- Closes a toy quadcopter's battery pack for good, and lets it into its bay only the right way up.
- Datum: middle of the front face, at the case's rim.
- Case: ABS, 28.7 × 77 outline, 1.0 wall.
- Bay ceiling at height 5.7. Its upper corners are filled beyond 45° planes that cross height 5.6 at 12.45 either side.
- Boards 26.4 wide, tops at height 0, from 1.1 to 22 back and 64 to 75.9 back; hold them down and against plug forces.
- Front: two pins enter a socket 7 wide, 3 high. Rear: micro-USB inlet in the middle, charging lamp 7.2 to the left.
- Foam on the cell, 33 back, 16 × 14, free top at 1.1; press it to 0.2.
- The case's latch tongue, top at −9.4, hinges 47 back; stop it at 5.6°.
- 200,000 a year.

Case and lid are both ABS, so they weld. A ridge 0.45 mm wide and 0.35 mm high runs round the lid's rim and melts under the ultrasonic horn, with no screws or glue.

The lid is 5.6 mm high, just under the ceiling, with a 1.1 mm skin. Its long upper edges are bevelled 2.1 mm at 45° and pass the filled corners. An upside-down pack offers the case's square edges instead and stops at the mouth.

The openings for pins, USB plug and lamp all start at the rim, so they mould without a sliding core. Inside, short ribs end on the boards, and tongues behind the boards' edges take the plug forces and locate the lid in the case. Two ribs press the foam to height 0.2.

A T-shaped post reaches 7.75 mm below the rim. It meets the latch 16.8 mm from its root: 16.8 × tan 5.6° = 1.65 mm of lift. Twelve slots vent the pack.

The part in CadQuery (millimetres):

```python
"""Battery lid. Origin on the case's rim."""

import math
import cadquery as cq

WALL, THIN = 1.1, 1.0  # the lid's skin; the case's wall and floor
DRAFT, CORE_DRAFT = 1.0, 0.6
PACK_L = 77
PACK_HALF = 14.35
PACK_SPLIT = 11.2
PACK_H = 16.8
PACK_KEY = 2.1
USB_HALF = 4.4
WELD_RIDGE, WELD_SEAM = (0.45, 0.35), 0.1  # width and height of the ridge; the gap that it fills
CELL_SIZE = (25, 44.4, 8.3)
PAD_SIZE = (16, 14, 3)
PAD_Y = -33
PACK_BOARD_SPAN = (-22, -1.1)
CHARGER_SPAN = (1.1 - PACK_L, 13 - PACK_L)
SOCKET_SIZE = (7, 7, 3)
CHARGE_LAMP_X = -7.2
LATCH_T = 1.8
LATCH_ROOT = -47
LATCH_LIFT = 5.6

top = PACK_H - PACK_SPLIT


def block(x0, x1, y0, y1, z0, z1, draft=0):
    """An extrusion that has the rectangle at z0 and narrows toward z1."""
    return (
        cq.Workplane("XY", origin=((x0 + x1) / 2, (y0 + y1) / 2, z0))
        .rect(x1 - x0, y1 - y0)
        .extrude(z1 - z0, taper=draft)
    )


def key_corner(play=0):
    """The profile of what the bevel takes off the pack's right upper edge."""
    x = PACK_HALF - PACK_KEY + play
    return [(x - 0.5, top + 0.5), (x + PACK_KEY + 0.7, top + 0.5), (x + PACK_KEY + 0.7, top - PACK_KEY - 0.7)]


def bevels(play=0):
    """What the bevels take off both upper edges, over the pack's whole length."""
    return cq.Workplane("XZ").polyline(key_corner(play)).close().extrude(PACK_L).mirror("YZ", union=True)


def pack_plan(by=0):
    """The pack's outline, so much further in."""
    return (
        cq.Sketch()
        .push([(0, -PACK_L / 2)])
        .rect(2 * (PACK_HALF - by), PACK_L - 2 * by)
        .reset()
        .vertices("<Y")
        .fillet(3 - by)
        .reset()
        .vertices(">Y")
        .fillet(max(1 - by, 0.3))
        .reset()
    )


def lid_openings():
    """For the contacts in front, and for the micro-USB plug and the charging lamp behind."""
    openings = [
        (0, 0, SOCKET_SIZE[0] / 2 - 0.4, SOCKET_SIZE[2] - 0.2),
        (0, -PACK_L, USB_HALF - 0.2, 3.1),
        (CHARGE_LAMP_X, -PACK_L, 1.3, 2.6),
    ]
    return [block(x - half - 0.2, x + half + 0.2, y - 1.8, y + 1.8, -1, h, 3) for x, y, half, h in openings]


def lid_room(wall):
    """What lies inside the lid's skin of this thickness."""
    room = cq.Workplane("XY").placeSketch(pack_plan(wall)).extrude(top - wall, taper=DRAFT)
    return room.cut(bevels(-wall * math.sqrt(2)))


def weld_ridge():
    """The energy director on the lid's rim. Its tip is drawn into the case by what the horn melts and spreads in the seam."""
    width, height = WELD_RIDGE
    ridge = (
        cq.Workplane("XY", origin=(0, 0, -WELD_SEAM))
        .placeSketch(pack_plan((THIN - width) / 2))
        .extrude(height, taper=30)
        .mirror("XY")
    )
    inside = (
        cq.Workplane("XY", origin=(0, 0, WELD_SEAM - height))
        .placeSketch(pack_plan((THIN + width) / 2 - height * math.tan(math.radians(30))))
        .extrude(height, taper=30)
    )
    return ridge.cut(inside)


pad_top = THIN + CELL_SIZE[2] + PAD_SIZE[2] * 0.7 - PACK_SPLIT
stop_y = CHARGER_SPAN[1] + 0.2
stop_z = LATCH_T + (LATCH_ROOT - stop_y) * math.tan(math.radians(LATCH_LIFT)) - PACK_SPLIT
lead_in = (
    cq.Workplane("XZ", origin=(0, 0.1, 0))
    .polyline(key_corner(-0.7))
    .close()
    .workplane(offset=1.3)
    .polyline(key_corner(0.1))
    .close()
    .loft(ruled=True)
)

lid = (
    cq.Workplane("XY", origin=(0, 0, WELD_SEAM))
    .placeSketch(pack_plan())
    .extrude(top - WELD_SEAM, taper=DRAFT)
    .faces(">Z")
    .edges()
    .chamfer(0.4)
    .cut(lid_room(WALL))
    .union(weld_ridge())
)

# ribs on the pad
ribs = block(4, 5.1, PAD_Y - 6, PAD_Y + 6, top - 0.5, pad_top, CORE_DRAFT)
# ribs on the boards
for y in (-9, PACK_BOARD_SPAN[0] + 4, CHARGER_SPAN[0] + 6):
    ribs = ribs.union(block(PACK_HALF - 1.7, PACK_HALF - 0.5, y - 0.55, y + 0.55, top - 0.5, 0, CORE_DRAFT))
# tongues that locate it, and back the boards against their plugs
for y0, y1 in (
    (PACK_BOARD_SPAN[0] - 6, PACK_BOARD_SPAN[0] - 0.15),
    (CHARGER_SPAN[1] + 0.15, CHARGER_SPAN[1] + 6),
):
    ribs = ribs.union(block(PACK_HALF - 2.3, PACK_HALF - 0.5, y0 - 0.08, y1 + 0.08, top - 0.5, 0, CORE_DRAFT))
    ribs = ribs.union(block(PACK_HALF - 2.22, PACK_HALF - THIN - 0.12, y0, y1, 0, -1.2))
lid = lid.union(ribs).union(ribs.mirror("YZ"))

# keeps the latch from being bent too far
stop = (
    cq.Workplane("XY", origin=(0, stop_y, 0.5 - top))
    .polyline([
        (3.5, -0.1), (3.5, 1.15), (0.62, 1.15), (0.62, 3.5),
        (-0.62, 3.5), (-0.62, 1.15), (-3.5, 1.15), (-3.5, -0.1),
    ])
    .close()
    .extrude(top - 0.5 - stop_z, taper=CORE_DRAFT)
    .mirror("XY")
)
lid = lid.union(stop)

lid = lid.cut(bevels()).cut(lead_in).cut(lead_in.mirror("YZ"))
for opening in lid_openings():
    lid = lid.cut(opening)

slots = (
    cq.Workplane("XY", origin=(0, -49, top - 2))
    .rarray(3.2, 10, 6, 2)
    .slot2D(7, 1.3, 90)
    .extrude(3)
)
result = lid.cut(slots)
```
